- Hinge bolt on which the thumb of a prosthetic hand swings 45°.
- Distances run along the bolt from the seat of its head.
- Palm: 8.0 mm bore from 0 to 8.9 mm, and again from 37.5 mm to a blind end at 45.5 mm.
- Thumb base: 8.2 mm bores from 9.2 to 14.2 and from 32.2 to 37.2 mm.
- Between these, two 0.8 mm lines cross 4.6 mm to either side of the axis.
- Head pocket in the palm: 11.4 mm across. Once the hand is on the wrist, a lug covers part of the pocket, 6.2 mm above the seat.
- The thumb presses on the bolt with up to 90 N, shared by its two bores.
- It must go in and come out with a hand tool. 30 per year.

Forty-five newtons at each thumb bore, about 7.3 mm from the middle of the palm's support, give 330 N mm. On a 7.8 mm shank that is 7 MPa, so plastic is enough and steel would only add weight. A filament print would have weak layers or an uneven shank. Sintered PA12 is round and sound in every direction, and slides well.

At 7.8 mm the shank turns freely in both sizes of bore, and clears the crossing lines by 0.3 mm while the thumb is open. As the thumb swings in, its opening line bears on the smooth shank. It is 45 mm long, so that the head seats before the end touches the blind bore, and its tip is chamfered to find the holes.

No thread, clip or groove is needed to hold the bolt. The head is 6 mm high, and the wrist lug 0.2 mm above it shuts the bolt in. A 5 mm hexagon socket, 3.5 mm deep, lets a key twist the bolt while it is pushed in.

The socket alone wouldn't let the bolt come out with a hand tool: a key turns it but can't pull it, pliers can't get into the 0.2 mm round the head, and the far bore is blind. So the socket's floor has a 2.5 mm hole, 8 mm deep, which is tapped M3 before the bolt is fitted. With the hand off the wrist, an M3 x 16 screw runs in lightly, while a push on the thumb keeps the loose bolt from spinning, and can be pulled with pliers. The hole ends 5.5 mm down the shank, and even at 3 mm across the thread it leaves the stress at 7 MPa.

CAD program (CadQuery, mm):

```python
"""Thumb bolt."""

import math

import cadquery as cq

BOLT_D = 7.8
BOLT_HEAD_D = 11
BOLT_HEAD_H = 6
BOLT_SOCKET = 5
PULL_HOLE_D, PULL_HOLE_L = 2.5, 8  # tapped M3 before fitting, for a screw that pulls the bolt out
THUMB_BOLT_L = 45
length = THUMB_BOLT_L

r, head = BOLT_D / 2, BOLT_HEAD_D / 2
bolt = (
    cq.Workplane("XZ")
    .polyline([
        (0, -length),
        (r - 0.6, -length),
        (r, 0.6 - length),
        (r, 0),
        (head, 0),
        (head, BOLT_HEAD_H - 0.5),
        (head - 0.5, BOLT_HEAD_H),
        (0, BOLT_HEAD_H),
    ])
    .close()
    .revolve(360, (0, 0, 0), (0, 1, 0))
)
socket = (
    cq.Workplane("XY", origin=(0, 0, BOLT_HEAD_H))
    .polygon(6, BOLT_SOCKET / math.cos(math.pi / 6))
    .extrude(-3.5)
)
pull_hole = (
    cq.Workplane("XY", origin=(0, 0, BOLT_HEAD_H - 3.5))  # the socket's floor
    .circle(PULL_HOLE_D / 2)
    .extrude(-PULL_HOLE_L)
)

result = bolt.cut(socket).cut(pull_hole)
```
